Each of three axis drives on a cutting table needs a shaft that takes torque from a belt pulley to a fixed rack, 180 a year in all. Measured down from the upper bearing's top face, two 17 × 35 × 10 mm ball bearings sit at 0 to 10 and 86 to 96 mm with a spacer of 22 mm diameter between, the housing ends at 98 mm, and the 20 mm wide rack of module 1.5 is centred at 116 mm, its pitch line 15 mm from the axis. Above the top face, a 22 mm wide pulley with a 17 mm bore and 5 mm keyway starts at 13 mm, on a second spacer of 22 mm diameter that stands on the upper bearing; tooth force peaks at 810 N and speed at 212 rpm.

A pitch radius of 15 mm at module 1.5 means 20 teeth and a 33 mm tip diameter. Cutting them on the shaft itself avoids a joint beside the rack. They are 22 mm wide, 1 mm over the rack on each side, and start 7 mm below the housing.

With its separating part the tooth force is 862 N, 25 mm beyond the lower bearing's centre. On 17 mm diameter that bends the shaft to about 45 MPa, easy for C45. The teeth see about 84 MPa and are induction hardened for wear.

A 22 mm shoulder carries the lower bearing. Both seats are ground to 17.01 mm for a press fit, relieved to 16.8 mm between, and the pulley slides on 16.98 mm. A grinding wheel can't finish a sharp corner between the lower seat and the shoulder, and what it left there could hold the bearing off the shoulder. So a relief groove 2 mm wide and 0.2 mm deep is turned there first, with a tip radius of 0.4 mm; the bearing keeps 8 mm of its seat. On the groove's 16.6 mm diameter the shaft bends to about 42 MPa, and even three times that at the notch, 126 MPa, is within what C45 bears in endless bending. The shaft ends 1 mm inside the pulley, so a washer on the M6 end screw clamps pulley, spacers and bearings against the shoulder. A key carries the torque.

The model, in CadQuery:

```python
"""Pinion shaft."""

import math
import cadquery as cq

MODULE, PINION_TEETH, BACKLASH = 1.5, 20, 0.05  # off the teeth of rack and pinion each; a spring on the drive draws the pinion into the rack and closes it
PITCH_R, TOOTH_PITCH = MODULE * PINION_TEETH / 2, math.pi * MODULE
BEARING = (17, 35, 10)  # 6003
HOUSING_L = 98
HOUSING_LIP = 2
SEAT_Z = HOUSING_LIP - HOUSING_L
TEETH_Z, SHOULDER_D, SHAFT_END = (-127, -105), 22, 34
GROOVE_D, GROOVE_W = 16.6, 2  # the grinding wheel runs out in it at the shoulder; turned with a tip radius of 0.4
SEATS = [(GROOVE_D, SEAT_Z, SEAT_Z + GROOVE_W), (17.01, SEAT_Z + GROOVE_W, SEAT_Z + 12), (16.8, SEAT_Z + 12, -12), (17.01, -12, 2), (16.98, 2, SHAFT_END)]  # pressed in both bearings, sliding in the pulley
KEY, KEY_Z, KEY_DEPTH = (5, 16), 24, 3  # DIN 6885 A


def turn(profile):
    """Revolves radii and heights about z."""
    return cq.Workplane("XZ").polyline(list(profile)).close().revolve(360, (0, 0), (0, 1))


def tapped(z, d, depth, pitch):
    """Blind threads; the core is drilled two pitches deeper."""
    core, bottom = d - pitch, z - depth - 2 * pitch
    return turn([(0, z), (d / 2, z), (d / 2, z - depth), (core / 2, z - depth), (core / 2, bottom), (0, bottom - 0.3 * core)])


def involute(r):
    """Half the angle that a pinion's tooth takes up at this radius."""
    base = PITCH_R * math.cos(math.radians(20))
    roll = lambda v: math.tan(a := math.acos(min(base / v, 1))) - a
    return (TOOTH_PITCH / 2 - BACKLASH) / (2 * PITCH_R) + roll(PITCH_R) - roll(r)


def flank(r):
    return r * math.cos(involute(r)), r * math.sin(involute(r))


def other(r):
    angle = 2 * math.pi / PINION_TEETH - involute(r)
    return r * math.cos(angle), r * math.sin(angle)


SHAFT = [(0, TEETH_Z[0]), (PITCH_R + MODULE, TEETH_Z[0]), (PITCH_R + MODULE, TEETH_Z[1]), (SHOULDER_D / 2, TEETH_Z[1]), (SHOULDER_D / 2, SEAT_Z),
         *((d / 2, min(z, SHAFT_END - 0.8)) for d, *span in SEATS for z in span), (SEATS[-1][0] / 2 - 0.8, SHAFT_END), (0, SHAFT_END)]

root, base, tip = PITCH_R - 1.25 * MODULE, PITCH_R * math.cos(math.radians(20)), PITCH_R + MODULE + 0.2

part = turn(SHAFT)

gap = (
    cq.Workplane("XY", origin=(0, 0, TEETH_Z[0]))
    .moveTo(*flank(base))
    .threePointArc(flank(PITCH_R), flank(tip))
    .lineTo(*other(tip))
    .threePointArc(other(PITCH_R), other(base))
    .lineTo(*other(root))
    .lineTo(*flank(root))
    .close()
    .extrude(TEETH_Z[1] - TEETH_Z[0])
)
for i in range(PINION_TEETH):
    part = part.cut(gap.rotate((0, 0, 0), (0, 0, 1), i * 360 / PINION_TEETH))

keyway = (
    cq.Workplane("YZ")
    .workplane(offset=BEARING[0] / 2 - KEY_DEPTH)
    .center(0, KEY_Z)
    .slot2D(KEY[1], KEY[0], 90)
    .extrude(KEY[0])
)
part = part.cut(keyway).cut(tapped(SHAFT_END, 6, 16, 1))

result = part
```
